This is the handle of a quarter-turn valve: 10 Nm with under 80 N from one gloved hand, 250 N when someone leans on it, and no part beyond 240 mm from the stem; 5,000 a year. Heights are from the valve's top face and distances from the stem: the stem's 10.95 mm square runs from a shoulder at -4 to 12, a fixed cap holds the hub down at 18.1, has latch teeth from 23 upwards out to 51.5, and its stops suit an arm 23.8 mm wide. Inside it swings a latch trigger, 11.8 mm wide at its 3 mm pivot (74.5 out, 6.3 up), with a nose 7.5 mm thick rising between 44 and 58.5, a 15 mm wide tail, a 12 mm spring 20.4 mm long leaning 20° inwards on it at 142 out, 36.8 up, and a 2.5 mm locking pin at 99 out, 28.5 up.

A hand centred 165 mm out needs 61 N for 10 Nm, so the grip ends at 205 mm.

At this volume a die pays, and A380 fills a long, thin shape. The lever is a channel open at the bottom, which lets the die part along its lower edge and leaves room for the trigger.

The arm stays low under the cap's teeth. A knee then lifts the grip to 70 mm, for the fingers. The grip's walls are 3.3 mm; in the arm and knee they are about 5.4 mm, where leaning loads it most. I estimate 120 MPa there against a yield of 160, to be tested.

A window 8.2 mm wide passes the nose and backs it sideways against the latch load. The hub has a 20 mm foot that stands on the stem's shoulder, and a broached 11 mm square. A fin just outside the cap points to the position. The holes for pivot and locking pin are drilled across.

The part in CadQuery (millimetres):

```python
"""Lever."""

import cadquery as cq
from math import cos, radians, sin, tan

TOP_SQUARE = 11
SQUARE_SUNK = 4
OUT_DRAFT, WALL_DRAFT, IN_DRAFT, BLADE_DRAFT = 1.5, 2, 3, 1.2
GATE_LAND = 0.8  # a flat where a die casting's gate is trimmed
LEVER_Z, WALL, HUB_D, HUB_TOP = 1, 3.3, 24.4, 17.5
ARM_W, ARM_TOP, ARM_END, ARM_EDGE = 23.8, 16.5, 80, 2.5
KNEE_AT, KNEE_R, KNEE_W, KNEE_T = (61, 0, 16.2), 25, 22.4, 6  # blends the arm's shoulders into the grip
HUB_FOOT_D = 20  # stands on the stem's shoulder
CHANNEL, CHANNEL_TOP = [(10.2, 6), (40, 6.5), (81, 6.5)], 11.5  # half its plan: the walls are thick from the hub through the knee
FLARE = [(105, 14), (210, 14)]  # from there they thin out into the grip
GRIP_CENTRE, GRIP_ARC, GRIP_R, GRIP_FLAT, GRIP_DEEP, GRIP_ANGLES = (188, -103), 173, 11.8, 1, 26, (-56, 2)
RIM = [(77.5, LEVER_Z), (92, 15.5), (143, 49.5), (212, 57.5)]  # the lower edge: knee, then an arc
POINTER, POINTER_T = [(60, 15), (61.5, 29), (80, 29), (80, 15)], 4
WINDOW_X, WINDOW_W, WINDOW_R = (41.5, 58.7), 8.2, 3
PIVOT = (74.5, 6.3)
RIVET_HOLE = 3.1
LOCK, LOCK_D = (99, 28.5), 3  # takes a locking pin through lever and trigger
SPRING_AT = (142, 36.8)
SPRING_TILT = 20
SPRING_D = 12
SPRING_L = 20.4
PEG_D = 10.2
PEG_H = 3.6
SPRING_SEAT = cq.Location((SPRING_AT[0], 0, SPRING_AT[1]), (0, 1, 0), -SPRING_TILT)


def dome(radius, height, corner, draft):
    cone = cq.Solid.makeCone(radius, radius - height * tan(radians(draft)), height)
    return cq.Workplane(obj=cone).faces(">Z").edges().fillet(corner)


def blade(corners, thickness, draft=BLADE_DRAFT):
    """An upright (x, z) outline that is drafted from this thickness at its foot."""
    low, high = min(z for _, z in corners), max(z for _, z in corners)
    foot, top = thickness / 2, thickness / 2 - (high - low + 1) * tan(radians(draft))
    drafted = (
        cq.Workplane("YZ")
        .polyline([(-foot, low), (foot, low), (top, high + 1), (-top, high + 1)])
        .close()
        .extrude(RIM[-1][0])
    )
    return (
        cq.Workplane("XZ", origin=(0, thickness, 0))
        .polyline(corners)
        .close()
        .extrude(2 * thickness)
        .edges("|Y")
        .fillet(0.8)
        .intersect(drafted)
    )


def grip(radius):
    """A round-backed section swung along the grip's arc, and closed by a round end."""
    start, end = GRIP_ANGLES
    swing = GRIP_ARC - GRIP_R
    s, c = sin(radians(end)), cos(radians(end))
    tip = cq.Plane((GRIP_CENTRE[0] + swing * s, 0, GRIP_CENTRE[1] + swing * c), (0, 1, 0), (c, 0, -s))

    def back(angle):
        r = radius - GRIP_FLAT
        return GRIP_FLAT + r * cos(radians(angle)), GRIP_FLAT + r * sin(radians(angle))

    side, middle, crown = back(IN_DRAFT), back(45), back(90 - IN_DRAFT)
    depth = GRIP_DEEP - GRIP_R
    foot = (side[0] + depth * sin(radians(IN_DRAFT)), side[1] - depth * cos(radians(IN_DRAFT)))
    # the arc runs on to the top of the back
    crown = back(90)
    bow = (
        cq.Workplane(tip)
        .moveTo(-foot[0], foot[1])
        .lineTo(*foot)
        .lineTo(*side)
        .threePointArc(middle, crown)
        .lineTo(-crown[0], crown[1])
        .threePointArc((-middle[0], middle[1]), (-side[0], side[1]))
        .close()
        .revolve(end - start, (0, -swing), (-1, -swing), clean=False)
    )
    nose = (
        cq.Workplane(tip)
        .moveTo(0, foot[1])
        .lineTo(*foot)
        .lineTo(*side)
        .threePointArc(middle, crown)
        .lineTo(0, radius)
        .close()
        .revolve(180, (0, 0), (0, -1), clean=False)
    )
    faces = bow.faces().vals() + nose.faces().vals()
    skin = [face for face in faces if abs(tip.toLocalCoords(face.Center()).z) > 0.01]
    return cq.Workplane(obj=cq.Solid.makeSolid(cq.Shell.makeShell(skin)))


def under_lever():
    """All that lies below the lever's lower edge."""
    return (
        cq.Workplane("XZ", origin=(0, 50, 0))
        .moveTo(-50, LEVER_Z)
        .lineTo(*RIM[0])
        .lineTo(*RIM[1])
        .threePointArc(RIM[2], RIM[3])
        .lineTo(250, RIM[-1][1])
        .lineTo(250, -40)
        .lineTo(-50, -40)
        .close()
        .extrude(100)
        .edges(cq.selectors.NearestToPointSelector((RIM[0][0], 0, RIM[0][1])))
        .fillet(10)
    )


def spring_post(seat, root):
    """A slanted seat on an upright boss, with a peg for the spring. It meets the trigger's peg at the end of the squeeze."""
    boss = cq.Solid.makeCone(
        SPRING_D / 2 + 2 * root * tan(radians(IN_DRAFT)), SPRING_D / 2, 2 * root, cq.Vector(0, 0, -root)
    )
    post = (
        cq.Workplane(obj=boss)
        .rotate((0, 0, 0), (0, 0, 1), 90)
        .rotate((0, 0, 0), (0, 1, 0), SPRING_TILT)
        .cut(cq.Workplane().box(4 * SPRING_D, 4 * SPRING_D, 4 * root, centered=(True, True, False)))
        .union(dome(PEG_D / 2, PEG_H + 1, 0.8, SPRING_TILT + IN_DRAFT).translate((0, 0, -1)))
    )
    return cq.Workplane(obj=post.val().moved(seat))


def hub_foot():
    foot = dome(HUB_FOOT_D / 2, LEVER_Z + SQUARE_SUNK, 0.5, IN_DRAFT)
    return foot.rotate((0, 0, 0), (1, 0, 0), 180).translate((0, 0, LEVER_Z))


def lever_outside():
    shoulder = ARM_W / 2 - (ARM_TOP - LEVER_Z) * tan(radians(WALL_DRAFT))
    arm = (
        cq.Workplane("YZ")
        .polyline([(-ARM_W / 2, LEVER_Z), (ARM_W / 2, LEVER_Z), (shoulder, ARM_TOP), (-shoulder, ARM_TOP)])
        .close()
        .extrude(ARM_END)
        .edges("|X and >Z")
        .fillet(ARM_EDGE)
    )
    knee_section = cq.Sketch().rect(KNEE_W, KNEE_T).vertices().fillet(ARM_EDGE)
    knee = (
        cq.Workplane("YZ", origin=(KNEE_AT[0], 0, KNEE_AT[2] - KNEE_T / 2))
        .placeSketch(knee_section)
        .revolve(45, (0, KNEE_R + KNEE_T / 2), (-1, KNEE_R + KNEE_T / 2))
    )
    gate = (
        cq.Workplane(cq.Plane((GATE_LAND - HUB_D / 2, 0, LEVER_Z), (0, 1, 0), (1, 0, -tan(radians(OUT_DRAFT)))))
        .rect(2 * HUB_D, 4 * HUB_TOP)
        .extrude(-HUB_D)
    )
    return (
        arm.union(knee)
        .union(dome(HUB_D / 2, HUB_TOP - LEVER_Z, 0.8, OUT_DRAFT).translate((0, 0, LEVER_Z)))
        .cut(gate)
        .union(grip(GRIP_R))
        .union(blade(POINTER, POINTER_T))
        .cut(under_lever())
        .union(hub_foot())
    )


def lever_inside():
    """The channel that takes the trigger, and the window for its nose."""
    hollow = (  # of the grip
        cq.Workplane()
        .polyline([(x, -y) for x, y in CHANNEL + FLARE] + (CHANNEL + FLARE)[::-1])
        .close()
        .extrude(GRIP_CENTRE[1] + GRIP_ARC, taper=IN_DRAFT)
        .intersect(grip(GRIP_R - WALL))
    )
    outline = cq.Wire.makePolygon([(x, -y) for x, y in CHANNEL] + CHANNEL[::-1], close=True)
    plan = cq.Sketch().face(outline).vertices().fillet(2.5)
    window = (
        cq.Workplane(origin=(sum(WINDOW_X) / 2, 0, CHANNEL_TOP))
        .placeSketch(cq.Sketch().rect(WINDOW_X[1] - WINDOW_X[0], WINDOW_W).vertices().fillet(WINDOW_R))
        .extrude(ARM_TOP - CHANNEL_TOP, taper=IN_DRAFT)
    )
    return (
        cq.Workplane()
        .placeSketch(plan)
        .extrude(CHANNEL_TOP, taper=IN_DRAFT)
        .faces(">Z")
        .edges()
        .fillet(1)
        .union(hollow)
        .union(window)
        .cut(spring_post(SPRING_SEAT * cq.Location((0, 0, SPRING_L), (0, 1, 0), 180), 6))
    )


def cross_holes(pivot_d):
    return (
        cq.Workplane("XZ", origin=(0, HUB_D, 0))
        .pushPoints([PIVOT])
        .circle(pivot_d / 2)
        .pushPoints([LOCK])
        .circle(LOCK_D / 2)
        .extrude(2 * HUB_D)
    )


result = (
    lever_outside()
    .cut(lever_inside())
    .cut(cq.Workplane().box(TOP_SQUARE, TOP_SQUARE, 2 * HUB_TOP))  # ISO 5211 square
    .cut(cross_holes(RIVET_HOLE))
)
```
